- Holds a guide roller at a robot's side, which keeps rack legs off the bodywork.
- Datum: the face of a steel post inside the body, and the centre of the window in the cover in front of it. The window is 62 mm wide and 52 mm high, and the cover's outer face is 45 mm from the post.
- Roller: a ball bearing 47 mm in diameter and 14 mm wide on an upright pin with a 12 mm shank. Its middle is 16 mm above the window's centre, with a 1 mm shim below. It must stand 4.5 mm proud of the cover.
- Post: two M8 threads, 15 mm to each side and 15 mm below the window's centre.
- Rack legs push inward with up to 1 kN, and scrape.
- Visible, and splashed when floors are washed. 800 a year.

Paint would chip under the screw heads and have to be kept out of the bores, and bare mild steel would rust where floors are washed, so this is a plain block of 304 stainless. It is milled from bar in three set-ups.

The pin's axis follows from the roller: 45 + 4.5 - 23.5 = 26 mm from the post. The block is 60 mm wide and 44 mm deep. It fills the window with 1 mm to each side and ends 1 mm behind the cover's face, so only the roller touches a leg. At 33 mm high it ends right under the shim.

Two M8 screws pass through from the front, with heads sunk 9 mm. The push acts 8 mm above the block's top edge, and the screws lie 23 mm below that edge: 1000 x 8 / 23 / 2 = 0.17 kN on each.

An M6 set screw holds the pin from the back. Once the block is bolted on, the post covers that hole, so the screw cannot work out.

The part in build123d (millimetres):

```python
"""Roller block. Its origin lies on the post's face, 25 mm below the window's centre: x runs along the robot's side, y outward, z up."""

from functools import cache
from build123d import *

ROLLER_BLOCK = (60, 44, 33)
ROLLER_SCREWS = 30
ROLLER_SCREW_UP = 10
ROLLER_OUT = 26
ROLLER_SINK = (14, 9)
CLEAR = {3: 3.4, 4: 4.5, 5: 5.5, 6: 6.6, 8: 9, 10: 11}
CUT = Mode.SUBTRACT


def at(x, y, z, turn=0):
    return Location((x, y, z), (0, 0, turn))


def upright(x, y, z, heading):
    """For a plate that stands on its edge: its x along the heading, its y up."""
    return at(x, y, z, heading) * Rotation(90, 0, 0)


def facing(x, y, z, heading):
    """For what sits on a wall: its z along the heading, its y up."""
    return upright(x, y, z, heading + 90)


def block(x0, x1, y0, y1, z0, z1, mode=Mode.ADD):
    with Locations(((x0 + x1) / 2, (y0 + y1) / 2, (z0 + z1) / 2)):
        Box(abs(x1 - x0), abs(y1 - y0), abs(z1 - z0), mode=mode)


def holes(places, d, depth):
    with Locations(*places):
        Cylinder(d / 2, depth, align=(Align.CENTER, Align.CENTER, Align.MAX), mode=CUT)


ROLLER_BOLTS = [facing(s * ROLLER_SCREWS / 2, ROLLER_BLOCK[1], ROLLER_SCREW_UP, 90) for s in (-1, 1)]
ROLLER_PIN_D = 12
ROLLER_SET_SCREW = facing(0, 0, ROLLER_BLOCK[2] - 12, -90)


@cache
def make_roller_block():
    w, deep, high = ROLLER_BLOCK
    with BuildPart() as mount:
        block(-w / 2, w / 2, 0, deep, 0, high)
        holes([at(0, ROLLER_OUT, high)], ROLLER_PIN_D, high)
        holes([ROLLER_SET_SCREW], 6, ROLLER_OUT)
        holes(ROLLER_BOLTS, CLEAR[8], deep)
        holes(ROLLER_BOLTS, *ROLLER_SINK)
    return mount.part


result = make_roller_block()
```
